A pool robot draws 16 m³/h up through its floor, and the debris must stay in a removable container while the water goes on; everything over 0.2 mm counts. From the centre plane, the robot's middle (front negative) and the underside of its tracks: the inlet pipe is 212 × 27 mm outside, centred at y −74, and ends at z 30; a ring around it gives a seat at z 20. The lid's seal presses on a plane at z 154 for y −161, rising 12.3° to the rear. Room runs from y −163 to a filter face at −7, and 140 mm to each side, narrowing from y −75 forward to 119 mm at the front. A brush housing of 53 mm radius about y −173, z 43 fills the lower front corner. It must hold 3 litres, or 30 N wet, and lift straight out by a separate crossbar, which one 2.9 mm screw holds to its front wall and another to its rear wall. 30,000 a year.

I need mesh area, yet the owner must be able to rinse the container without cloths coming loose. So I mould a PP frame over eleven pieces of 180 µm polyester mesh, which lie flush with its inside. PP is light, tough and indifferent to chlorine.

The windows total some 480 cm². At 4.44 l/s the water crosses them at about 0.1 m/s. They lie on all four sides, so leaves against one wall don't choke the rest.

The walls are 2 mm thick with 1.5° of draft, which helps both the mould and the lift out. The front steps back over the brush housing. A hollow chimney slips over the inlet pipe and rises to z 55, so dirt settles around it and not in the opening. Its slot is 205 × 22 mm, with three holes beside it for a flap. About 3.5 litres remain. A rim along the sloping plane gives the seal its face, and two ribs at the rear keep the filter on its seat.

The model, in CadQuery:

```python
"""Basket."""

import math
import cadquery as cq

DRAFT = 0.6
SMALL_CLEAR = 3.2
INLET_Y = -74
INLET_W = 207
INLET_L = 22
BASKET_HALF = [(92, -161, 14), (119, -138, 14), (128, -32, 14), (112, -10, 14)]
BASKET_Z, BASKET_WALL, BASKET_DRAFT, RIM_Z, RIM_SLOPE, RIM_W = 20, 2, 1.5, 154, 12.3, 3.5
STEP_Y, STEP_Z, CHIMNEY_Z, FLAP_PLUG_Y, FLAP_PLUGS = -112, 92, 55, -56.5, (-80, 0, 80)
MESH_T, MESH_LAP = 0.3, 2
FRONT_WINDOW, STEP_WINDOWS = (10, 81, 106, 147), [(x, x + 45, 32, 84) for x in (-99, -48, 3, 54)]
REAR_WINDOWS, LOWER_WINDOWS = [(x, x + 90, 112, 168) for x in (-96, 6)], [(x, x + 40, 32, 100) for x in (-95, -45, 5, 55)]
SIDE_WINDOWS = [(-122, -46, 101, 155), (-100, -46, 60, 91)]
FILTER_T = 21
FILTER_Y = 3.5
UP, DOWN, SIDES = (0, 0, 1), (0, 0, -1), (1, -1)


def tan(degrees):
    return math.tan(math.radians(degrees))


def level(z):
    """Sketch plane for (x, y); depths run up."""
    return cq.Plane.named("XY", (0, 0, z))


def across(x):
    """Sketch plane for (y, z); depths run toward +X."""
    return cq.Plane.named("YZ", (x, 0, 0))


def station(y):
    """Sketch plane for (x, z); depths run toward the front."""
    return cq.Plane.named("XZ", (0, y, 0))


def both_sides(half):
    """The whole outline from the corners of its half."""
    return list(half) + [(-c[0], *c[1:]) for c in reversed(half)]


def box(u0, u1, v0, v1, r=0):
    return [(u0, v0, r), (u1, v0, r), (u1, v1, r), (u0, v1, r)]


def moved_in(corners, inset):
    """The corners (u, v, radius) with each side moved in."""
    points, count = [cq.Vector(c[0], c[1]) for c in corners], len(corners)
    hand = math.copysign(1, sum(points[k - 1].cross(points[k]).z for k in range(count)))
    normals = [cq.Vector(0, 0, hand).cross(points[(k + 1) % count] - points[k]).normalized() for k in range(count)]
    moved = []
    for k, corner in enumerate(corners):
        a, b = normals[k - 1], normals[k]
        bend, r = a.cross(b).z, corner[2] if len(corner) > 2 else 0
        u = corner[0] + inset * (b.y - a.y) / bend
        v = corner[1] + inset * (a.x - b.x) / bend
        moved.append((u, v, r and max(r - math.copysign(1, bend * hand) * inset, 0.3)))
    return moved


def sketch(corners, plane, inset=0):
    """A closed wire through corners (u, v) or (u, v, radius)."""
    corners = moved_in(corners, inset)
    points = [cq.Vector(c[0], c[1]) for c in corners]
    path = cq.Workplane(plane)
    for k, (_, _, r) in enumerate(corners):
        here = points[k]
        back, on = (points[k - 1] - here).normalized(), (points[(k + 1) % len(points)] - here).normalized()
        half = back.getAngle(on) / 2
        run = r / math.tan(half)
        start, end = here + back * run, here + on * run
        path = path.lineTo(start.x, start.y) if k else path.moveTo(start.x, start.y)
        if r:
            middle = here + (back + on).normalized() * (r / math.sin(half) - r)
            path = path.threePointArc((middle.x, middle.y), (end.x, end.y))
    return path.close()


def tool(corners, plane, depth, draft=0, inset=0):
    """The outline drawn out by depth; with draft it narrows on the way."""
    near = sketch(corners, plane, inset)
    if not draft:
        return near.extrude(depth)
    end = cq.Plane(plane.origin + plane.zDir * depth, plane.xDir, plane.zDir)
    far = sketch(corners, end, inset + abs(depth) * tan(draft))
    return cq.Workplane(obj=cq.Solid.makeLoft([near.val(), far.val()], True))


def peg(d, length, place, way, draft=DRAFT):
    """A round of diameter d at its root, narrowing along way."""
    return cq.Solid.makeCone(d / 2, d / 2 - length * tan(draft), length, cq.Vector(*place), cq.Vector(*way))


def mirrored(feature):
    return [feature, feature.mirror("YZ")]


def rib(corners, x, thickness, draft=DRAFT):
    """A rib drawn as an outline (y, z) about x, thinning downward."""
    ys, zs = [c[0] for c in corners], [c[1] for c in corners]
    root, end = max(zs), min(zs)
    half = thickness / 2 + (root - end) * tan(draft)
    wedge = [(x - half, root + 1), (x + half, root + 1), (x + thickness / 2, end - 1), (x - thickness / 2, end - 1)]
    section = tool(wedge, station(min(ys) - 1), -(max(ys) - min(ys) + 2))
    return tool(corners, across(x - half - 1), 2 * half + 2).intersect(section)


def rim_height(y):
    return RIM_Z + (y - BASKET_HALF[0][1]) * tan(RIM_SLOPE)


def over_rim(low, high):
    """The slab between two planes parallel to the basket's rim."""
    return tool([(-200, rim_height(-200) + low), (30, rim_height(30) + low), (30, rim_height(30) + high), (-200, rim_height(-200) + high)], across(-170), 340)


def basket_inset(z):
    return RIM_W + (187 - z) * tan(BASKET_DRAFT)


def basket_body(wall=0):
    """The basket, solid; with wall, the room inside. Its front steps back over the brush well."""
    step = [(-175, STEP_Z + 12), (STEP_Y, STEP_Z, 4), (STEP_Y + STEP_Z * tan(BASKET_DRAFT), 0), (-175, 0)]
    body = tool(both_sides(BASKET_HALF), level(230), BASKET_Z + wall - 230, BASKET_DRAFT, basket_inset(230) + wall)
    return body.cut(tool(step, across(-150), 300, inset=-wall))


def basket_wall(a, b, inset):
    """The inner face of the wall from a to b; U runs along it, V up, and the normal points out."""
    along = (cq.Vector(*b) - cq.Vector(*a)).normalized()
    out = along.cross(cq.Vector(*UP))
    start = cq.Vector(*a) - along * (a[0] / along.x if abs(along.x) > 0.5 else a[1] / along.y)
    return cq.Plane(start - out * inset, along, out - cq.Vector(*UP) * tan(BASKET_DRAFT))


def basket_walls():
    inset, front, rear = basket_inset(0) + BASKET_WALL, BASKET_HALF[0][1], BASKET_HALF[-1][1]
    return {"front": basket_wall((0, front), (1, front), inset), "rear": basket_wall((1, rear), (0, rear), inset),
            "step": basket_wall((0, STEP_Y), (1, STEP_Y), STEP_Z * tan(BASKET_DRAFT) + BASKET_WALL), "side": basket_wall(BASKET_HALF[1][:2], BASKET_HALF[2][:2], inset)}


def basket_windows():
    """Windows and screw holes."""
    windows = mirrored(tool(box(*FRONT_WINDOW, 4), station(-150), 25, -1))
    windows += [tool(box(*w, 4), station(STEP_Y + 6), 69, -1) for w in STEP_WINDOWS]
    windows += [tool(box(*w, 4), station(-22), -25, -1) for w in REAR_WINDOWS + LOWER_WINDOWS]
    for w in SIDE_WINDOWS:
        windows += mirrored(tool(box(*w, 4), across(110.5), 30, -1))
    return windows + crossbar_screws()


def crossbar_screws():
    """Under the heads, on the front and the rear wall."""
    holes = []
    for y, way in [(BASKET_HALF[0][1], -1), (BASKET_HALF[-1][1], 1)]:
        z = rim_height(y - 9 * way) - 7
        holes.append(peg(SMALL_CLEAR, 22, (0, y - way * (basket_inset(z) + 3), z), (0, way, 0), -DRAFT))
    return holes


def chimney(wall=0):
    """The hollow that slips over the chassis' throat."""
    return tool(box(-107.4, 107.4, INLET_Y - 14.3, INLET_Y + 22, 3), level(BASKET_Z), CHIMNEY_Z - BASKET_Z - BASKET_WALL + wall, DRAFT, -wall)


def mesh_outline(windows):
    """The cloth over a group of windows."""
    u0, u1, v0, v1 = (pick(w[k] for w in windows) + way * MESH_LAP for k, pick, way in ((0, min, -1), (1, max, 1), (2, min, -1), (3, max, 1)))
    return box(u0, u1, v0, v1, 3)


def side_mesh_outline():
    (a0, a1, b0, b1), (c0, _, d0, _) = SIDE_WINDOWS
    return moved_in([(c0, d0, 1), (a1, d0, 1), (a1, b1, 1), (a0, b1, 1), (a0, b0, 1), (c0, b0, 5)], -MESH_LAP)


def cloths():
    """Flush with the inside of the basket's walls."""
    walls = basket_walls()
    meshes = mirrored(tool(mesh_outline([FRONT_WINDOW]), walls["front"], MESH_T))
    meshes += mirrored(tool(side_mesh_outline(), walls["side"], MESH_T))
    meshes.append(tool(mesh_outline(STEP_WINDOWS), walls["step"], MESH_T))
    return meshes + [tool(mesh_outline([w]), walls["rear"], MESH_T) for w in REAR_WINDOWS + LOWER_WINDOWS]


def make_basket():
    """Moulded over its cloths, which lie on the core."""
    rim = tool(both_sides(BASKET_HALF), level(140), 60).intersect(over_rim(-2.5, 0))
    basket = basket_body().union(rim)
    front = FILTER_Y - FILTER_T / 2 - 0.3                       # two ribs keep the fine filter on its seat
    for s in SIDES:
        basket = basket.union(rib([(-16.5, 140), (front - 0.2, 174), (front, 190), (-16.5, 190)], s * 102, 1.4))
    basket = basket.cut(basket_body(BASKET_WALL)).cut(over_rim(0, 90))
    for opening in basket_windows() + cloths():
        basket = basket.cut(opening)
    basket = basket.union(chimney(BASKET_WALL)).cut(chimney())
    inlet = box(1 - INLET_W / 2, INLET_W / 2 - 1, INLET_Y - INLET_L / 2, INLET_Y + INLET_L / 2, 2)
    basket = basket.cut(tool(inlet, level(CHIMNEY_Z), -BASKET_WALL, 3))
    for x in FLAP_PLUGS:
        basket = basket.cut(peg(4.2, BASKET_WALL, (x, FLAP_PLUG_Y, CHIMNEY_Z), DOWN))
    return basket


result = make_basket()
```
